- Backs the lower or upper edge of a cabinet's rear window and takes its screws. Yearly need: 80.
- Datum: middle of the window opening, on the rail's face that the strip stands against.
- The rail is steel tube, 50 deep, and runs the full 800 width of the opening.
- Upright strips fill the last 20 at each end of the opening. The welded frame holds the opening's width to 3 either way.
- The window is 6 thick. Its inner face lies 8 inside the cabinet's rear skin, and its edge stands 1 off the rail's face.
- Two M4 screws pass the window, 10 from the rail's face, at 220 to the left and 170 to the right. They reach 5 beyond the window's inner face.
- The two windows weigh about 5 kg together.

This needs a flat face for the window and enough metal for two threads. Flat bar of 20 × 4 mm gives both with nothing but a saw cut at each end. It is 756 mm long and stands 2 mm off the upright at each end. The gap between the uprights is 760 mm, but the welded frame may come out 3 mm narrow, and a strip that filled the whole gap would then be 3 mm too long to go in. This one still has 1 mm of play there.

Four millimetres hold nearly six turns of M4, enough for a light window, and the screw still comes through. The threads lie on the bar's centreline, 10 mm from either edge, so the same piece serves at the bottom and at the top. They are tapped in a jig.

The strip is mild steel because it is welded to the rail along its edge. The bead runs on the side away from the window, whose edge is only 1 mm off the rail and would ride up on it. The rail then carries it over its whole length, and the thin bar does not have to span the opening. It is powder coated with the frame.

CAD program (OpenSCAD, mm):

```openscad
/*
Rear cross strip.

x = 0 is the middle of the window opening, with x to the right as seen from the cabinet's front. y = 0 is the middle of the cabinet's depth, with y to the rear.
z = 0 is the strip's centreline, 10 from the rail's face.
*/

$fn = 96;

HALF_W = 450;
HALF_D = 380;
POST_W = 50;
OPEN_X = HALF_W - POST_W;
STRIP_W = 20;  // behind the rear panes
STRIP_T = 4;
END_GAP = 2;  // to the upright strip at each end, as the welded frame may come out 3 narrow

REAR_Y = HALF_D - 8;
REAR_SCREW_XS = [-220, 170];

eps = 0.01;

module tap_through(m, depth) {
    translate([0, eps, 0])
        rotate([90, 0, 0])
            cylinder(d = m, h = depth + 2 * eps);
}

module strip() {
    half_length = OPEN_X - STRIP_W - END_GAP;

    difference() {
        translate([-half_length, REAR_Y - STRIP_T, -STRIP_W / 2])
            cube([2 * half_length, STRIP_T, STRIP_W]);

        for (x = REAR_SCREW_XS)
            translate([x, REAR_Y, 0])
                tap_through(4, STRIP_T);
    }
}

strip();
```
